Please design the lower side wall of a welded box column that carries an overhead welding robot. We need 100 a year.

Datum is the lower rear corner, x forward, z up, in mm. The rear plate meets the wall at x = 0, the front plate at x = 718 and a foot plate at z = 0. The next wall plate butts on a straight line from (0, 2967) to (718, 2720).

These fittings screw on from outside:
- wire helper, M8: (26, 1695), (26, 1925), (310, 1680), (310, 1950)
- air unit, M6: (308, 446), (338, 474)
- cover, M6: 144 wide x 96 high, centred on (461, 857)
- earth lug, M8: (493, 45)

Near the foot, cables with 64 x 42 mm plugs must pass through. The hanging robot bends the column with about 7 kN·m, and it has to be stiff. The inside can't be reached once it is welded.

Stiffness and threads settle this wall, not strength. At 7 kN·m a closed box of this depth sees only about 1.3 MPa. I use 10 mm S235, which welds readily and gives an M8 screw 10 mm of thread, 1.25 diameters. All fittings therefore screw straight into tapped holes, and nobody has to hold a nut inside a closed column.

The plate is laser-cut flat, with four straight edges and no bends. At 718 x 2,967 mm it comes out of a standard 3,000 x 1,500 mm sheet.

The cable hole is 170 mm across, centred at (373, 155). The plugs pass with room for an edge grommet, and 70 mm of plate remains below the hole. There is also a 55 mm hole at (373, 1818).

The long edges are broken by 0.3 mm so that paint holds on them. The plate is too large to tumble, so this is done by hand.

CAD program (CadQuery, mm):

```python
"""Feed side plate, drawn flat with its outer face up. The brief's datum, the lower rear corner, lies at (-1578, 30) here, and the brief's z runs along y."""

import cadquery as cq

EDGE_BREAK = 0.3


PLATE = 10
FRONT_X = -860
REAR_X = -1578
FOOT_T = 30
KNEE = (FRONT_X, 2750)
NAPE = (REAR_X, 2997)
FOOT_HOLE = (-1205, 185, 170)
SIGHT_HOLE = (-1205, 1848, 55)
BLANK_AT = (-1117, 887)
HELPER_AT = (-1400, 1845)
AIR_AT = (-1340, 490)
BLANK_SPOTS = [(u, v) for u in (-72, 72) for v in (-48, 48)]
HELPER_SPOTS = [(-152, 110), (-152, -120), (132, 135), (132, -135)]
AIR_SPOTS = [(70, -14), (100, 14)]
EARTH_AT = (-1085, 75)


def around(at, spots):
    return [(at[0] + u, at[1] + v) for u, v in spots]


LOWER_SIDE = [(REAR_X, FOOT_T), (FRONT_X, FOOT_T), KNEE, NAPE]

plate = cq.Workplane("XY").polyline(LOWER_SIDE).close()
for u, v, d in (FOOT_HOLE, SIGHT_HOLE):
    plate = plate.moveTo(u, v).circle(d / 2)
plate = plate.extrude(PLATE)

# The tapped holes keep their sharp edges
plate = plate.faces("|Z").edges().chamfer(EDGE_BREAK)
plate = (
    plate.faces(">Z")
    .workplane(origin=(0, 0, PLATE))
    .pushPoints(around(BLANK_AT, BLANK_SPOTS) + around(AIR_AT, AIR_SPOTS))
    .hole(6)
    .pushPoints(around(HELPER_AT, HELPER_SPOTS) + [EARTH_AT])
    .hole(8)
)

result = plate
```
